- Steadies a toy drone: a bar that spins with the lower rotor at 3,140 rpm, keeps its plane when the drone tips, and so corrects the blades' pitch.
- Datum: the crossing of the mast and the bar's level rocking axis.
- Rotor head: 4.3 mm thick here and 4.6 mm thick 9.5 mm lower down. Two stubs, 1.3 mm in diameter, reach 3.5 mm from the mast along the rocking axis. The bar is fitted from above.
- Rocking: 10 degrees each way, then stopped on the head.
- Two links, 9.5 mm between centres, lead down to the blade holder's balls, 8.3 mm from the mast, on a line 37 degrees clockwise from the rocking axis seen from above. Their sockets take 2.6 mm balls.
- At full rock the blades should pitch by 6 degrees.
- Knurled steel slugs, 3.5 mm in diameter and 2 mm thick, are at hand as ballast.
- 100,000 a year.

Inertia is wanted far out and little mass elsewhere. So the bar tapers from 2.2 to 1.4 mm and ends in discs, 8.6 mm across, 47 mm from the mast, each with a slug pressed in. Disc and slug weigh about 0.4 g and pull with 0.0004 x 0.047 x 329² = 2 N, or 1.3 MPa in the thinnest part of the bar.

In the middle, a frame surrounds the head. Keyholes of 1.5 mm, open below through throats of 1.15 mm, snap over the 1.3 mm stubs. Nylon is springy enough for that and tough enough for crashes.

The balls stand straight above those of the holder, 8.3 mm out. That puts them 8.3 x sin 37° = 5 mm off the rocking axis, so 10 degrees of rock move them 0.87 mm, which is 6 degrees at the blades.

Two lugs reach 3.6 mm below the axis and meet the head at 10 degrees. The whole bar is one moulding, with slides for the keyholes.

CAD program (OpenSCAD, mm):

```openscad
// Lower flybar.

$fn = 96;

DRAFT = 1;
PLAY = 0.2;  // between mouldings that slide or turn
SEAT_PRESS = 0.08;
LINK_LONG = 9.5;
LOWER_SPAN = -87;
BAR_ANGLE = -50;
HEAD_R = 2.3;
STUB_D = 1.3;
BAR_THROAT = 1.15;
BALL_R = 8.3;
BALL_D = 2.6;
NECK_D = 1.3;
BAR_HALF = 47;
BAR_D = [2.3, 1.4];
BAR_FRAME = [[9, 1.1], [2.8, 3.6]];
BAR_THICK = 2.8;
BAR_ROCK = 10;
BAR_LUG = 3.6;  // stop lugs under each bar
BAR_LUG_HALF = 1;
WEIGHT_D = 8.6;
WEIGHT_THICK = 4.2;
WEIGHT_ROUND = 0.9;
SLUG_D = 3.5;
SLUG_THICK = 2;
BAR_WINDOW_HALF = HEAD_R - LINK_LONG * tan(DRAFT) + PLAY / 2;
eps = 0.01;

// An outline from its half on the +x side.
function both_hands(half) =
    concat(half, [for (i = [len(half) - 1:-1:0]) [-half[i][0], half[i][1]]]);

// An outline from its half on the +y side.
function both_sides(half) =
    concat(half, [for (i = [len(half) - 1:-1:0]) [half[i][0], -half[i][1]]]);

// A profile in x and z, extruded to both sides of y = 0.
module across(half) {
    rotate([90, 0, 0])
        linear_extrude(2 * half, center = true)
            children();
}

// Two ball studs on the y axis, from start outward.
module ball_arms(start) {
    for (a = [90, -90])
        rotate([a, 0, 0]) {
            translate([0, 0, start])
                cylinder(d = NECK_D, h = BALL_R - start);
            translate([0, 0, BALL_R])
                sphere(d = BALL_D);
        }
}

// A round weight with a pocket for its slug, open below.
module weight() {
    difference() {
        rotate_extrude()
            hull() {
                translate([0, -WEIGHT_THICK / 2])
                    square([WEIGHT_D / 2 - WEIGHT_ROUND, WEIGHT_THICK]);
                for (s = [-1, 1])
                    translate([WEIGHT_D / 2 - WEIGHT_ROUND, s * (WEIGHT_THICK / 2 - WEIGHT_ROUND)])
                        circle(WEIGHT_ROUND);
            }
        translate([0, 0, -WEIGHT_THICK / 2 - eps])
            cylinder(d = SLUG_D - SEAT_PRESS, h = 0.3 + SLUG_THICK + eps);
    }
}

// The bar lies along x and rocks about y; its balls stand square to blades at the angle span.
module flybar(span, rock) {
    nose = BAR_FRAME[0][0];
    half = BAR_FRAME[1][1];
    touch = HEAD_R - (LINK_LONG - BAR_LUG - 0.6) * tan(DRAFT);
    window = (touch + BAR_LUG * sin(rock)) / cos(rock);  // a lug under each of its ends stops the bar on the head

    difference() {
        union() {
            linear_extrude(BAR_THICK, center = true)
                polygon(both_sides(both_hands(BAR_FRAME)));

            // saddles over the pivot
            across(half)
                intersection() {
                    circle(d = WEIGHT_THICK);
                    translate([-nose, 0])
                        square([2 * nose, WEIGHT_THICK]);
                }

            // lugs, rooted in the bar
            across(BAR_LUG_HALF)
                polygon(both_hands([
                    [window + 1.2, -BAR_LUG],
                    [nose - 2.5, -BAR_THICK / 2],
                    [nose - 2.5, 0]
                ]));

            rotate([0, 0, span])
                ball_arms(2);

            for (a = [90, -90])
                rotate([0, a, 0])
                    translate([0, 0, nose - 1])
                        cylinder(r1 = BAR_D[0] / 2 - 0.05, r2 = BAR_D[1] / 2, h = BAR_HALF - nose - 2);

            for (s = [-1, 1])
                translate([s * BAR_HALF, 0, 0])
                    weight();
        }

        cube([2 * window, 2 * BAR_WINDOW_HALF, 2 * (BAR_LUG + eps)], center = true);

        // keyholes that snap over the head's stubs
        across(half + 0.1) {
            circle(d = STUB_D + PLAY);
            polygon(both_hands([
                [0.8, -BAR_THICK / 2 - eps],
                [0.8, -BAR_THICK / 2],
                [BAR_THROAT / 2, -0.6],
                [BAR_THROAT / 2, 0]
            ]));
        }
    }
}

flybar(LOWER_SPAN - BAR_ANGLE, BAR_ROCK);
```
